A small sealed tractor hangs by its four axle ends in a larger carriage, and this part extends each end to a bearing there; one of the four also drives a chain. Distances run outboard from the tractor's middle plane: a seal housing has a flange 54 mm across up to 39.5 mm and a nose 24 mm across up to 45.5 mm, the axle's hexagon, 10.88 mm across flats, lies from 46.5 to 62.5, and the axle ends at 64.5 with an M6 thread in it. An 18 mm bore chain wheel covers 61 to 76 mm, with two 4 mm pins at 72, one from either side, that end 5 mm from the axis; its chain's pins reach in to 57 mm; a 6001 bearing (12 x 28 x 8) lies from 86 to 94 in a cap that ends at 96 with a 13 mm hole. An O-ring 40 x 8 sits round the piece, centred at 44.4 mm. Peak torque is 15 N m and chain pull 730 N, in sewage; 240 are needed a year, all alike.

One turned piece reaches from the axle to the bearing. It starts 40 mm out with a 45 mm disc, whose 25 mm recess clears the seal housing. A broached hexagon, 11 mm across flats and 16 mm long, takes the torque with 0.12 mm of play, so it pushes on by hand. Its floor meets the axle's end, and a long M6 screw through a 6.6 mm bore draws it home.

The stub is 17.96 mm across for the chain wheel. Over the hexagon's corners 2.6 mm of wall remains, and 15 N m makes about 18 MPa of torsion there. A 4 mm cross hole at 72 mm takes the wheel's pins.

At 86 mm the stub steps down to 12 mm, which gives the bearing a shoulder. A circlip just outside the cap, in a groove, keeps the stub from sliding inboard out of it.

The disc also has a round bed for a rubber ring, and the stub a shallow seam. 303 stainless cuts well, but in sewage it pits sooner than 304 or 316, above all in the hexagon and under the chain wheel, where no washing reaches, so the piece must be made of 316, though that cuts more slowly. The stub is turned first and then holds the piece for the disc.

The part in CadQuery (millimetres):

```python
"""Hub adapter. Carries one end of a tractor axle in the carriage's bearing.

z runs outboard from the disc's inner face, which lies 40 mm from the tractor's middle plane.
"""

import cadquery as cq

SLIP = 0.04  # off the shaft, where a piece slides on or turns
EASY = 0.1  # on the round bore in which the hexagon is broached
LEAD = 0.5  # lead-in chamfer
EDGE = 0.3  # broken edge
CLEAR = {2: 2.4, 2.5: 2.9, 3: 3.4, 4: 4.5, 5: 5.5, 6: 6.6, 8: 9}
CIRCLIP_12 = (11.5, 1.1, 1.7)
B6001 = (12, 28, 8)
PLATE = 10
HEAD_X = 78
HEAD_OUT = HEAD_X + PLATE
CAP_HIGH = 8
CAP_LIP = 2
SHAFT_D = 18
DROP_X = 63.5
SPROCKET_PIN = 8.5
RING_BORE = 41
RING_CORD = 8
RING_AT = 4.4
AXLE_END = 64.5
AXLE_HEX = 11
AXLE_HEX_L = 16
CHIP_ROOM = 2
AXLE_HEX_FROM = AXLE_END - CHIP_ROOM - AXLE_HEX_L
ADAPTER_X, ADAPTER_D, ADAPTER_DISC, ADAPTER_EDGE, ADAPTER_SEAM, ADAPTER_END = 40, 45, 16.5, 1.2, 22, 101.5
ADAPTER_SEAT_X = HEAD_OUT + CAP_HIGH - CAP_LIP - B6001[2]
CIRCLIP_X = HEAD_OUT + CAP_HIGH + 0.4


def turned(profile):
    """A half section on the XZ plane, turned about z."""
    return profile.revolve(360, (0, 0, 0), (0, 1, 0))


def cross_hole(d, z, across=60):
    return cq.Workplane("YZ", origin=(0, 0, z)).circle(d / 2).extrude(across / 2, both=True)


def groove(root, rim, z, width):
    """A square groove between two diameters, centred on z."""
    return turned(cq.Workplane("XZ").center((root + rim) / 4, z).rect((rim - root) / 2, width).center(-(root + rim) / 4, -z))


def round_groove(bore, cord, z):
    """The bed of a round rubber ring."""
    return turned(cq.Workplane("XZ").moveTo((bore + cord) / 2, z).circle(cord / 2))


def hex_socket(key, top, depth):
    return (
        cq.Workplane("XY", origin=(0, 0, top - depth))
        .polygon(6, key, circumscribed=True)
        .extrude(depth)
        .rotate((0, 0, 0), (0, 0, 1), 30)
    )


seat, end, floor, d = ADAPTER_SEAT_X - ADAPTER_X, ADAPTER_END - ADAPTER_X, AXLE_END - ADAPTER_X, B6001[0]
recess, pilot = AXLE_HEX_FROM - ADAPTER_X, AXLE_HEX + EASY
disc_r, shaft_r = ADAPTER_D / 2, (SHAFT_D - SLIP) / 2

adapter = turned(
    cq.Workplane("XZ")
    .moveTo(25 / 2 + LEAD, 0)
    .lineTo(disc_r - EDGE, 0)
    .lineTo(disc_r, EDGE)
    .lineTo(disc_r, ADAPTER_DISC - ADAPTER_EDGE)
    .lineTo(disc_r - ADAPTER_EDGE, ADAPTER_DISC)
    .lineTo(shaft_r + 1, ADAPTER_DISC)
    .tangentArcPoint((-1, 1), relative=True)
    .lineTo(shaft_r, seat - LEAD)
    .lineTo(shaft_r - LEAD, seat)
    .lineTo(d / 2, seat)
    .lineTo(d / 2, end - LEAD)
    .lineTo(d / 2 - LEAD, end)
    .lineTo(CLEAR[6] / 2, end)
    .lineTo(CLEAR[6] / 2, floor)
    .lineTo(pilot / 2, floor)
    .lineTo(pilot / 2, recess + LEAD)
    .lineTo(pilot / 2 + LEAD, recess)
    .lineTo(25 / 2, recess)
    .lineTo(25 / 2, LEAD)
    .close()
)

result = (
    adapter
    .cut(round_groove(RING_BORE, RING_CORD, RING_AT))
    .cut(groove(SHAFT_D - 0.4, SHAFT_D, ADAPTER_SEAM, 0.5))
    .cut(groove(CIRCLIP_12[0], d, CIRCLIP_X - ADAPTER_X + CIRCLIP_12[1] / 2, CIRCLIP_12[1]))
    .cut(hex_socket(AXLE_HEX, recess + AXLE_HEX_L, AXLE_HEX_L))
    .cut(cross_hole(4, DROP_X + SPROCKET_PIN - ADAPTER_X))
)
```
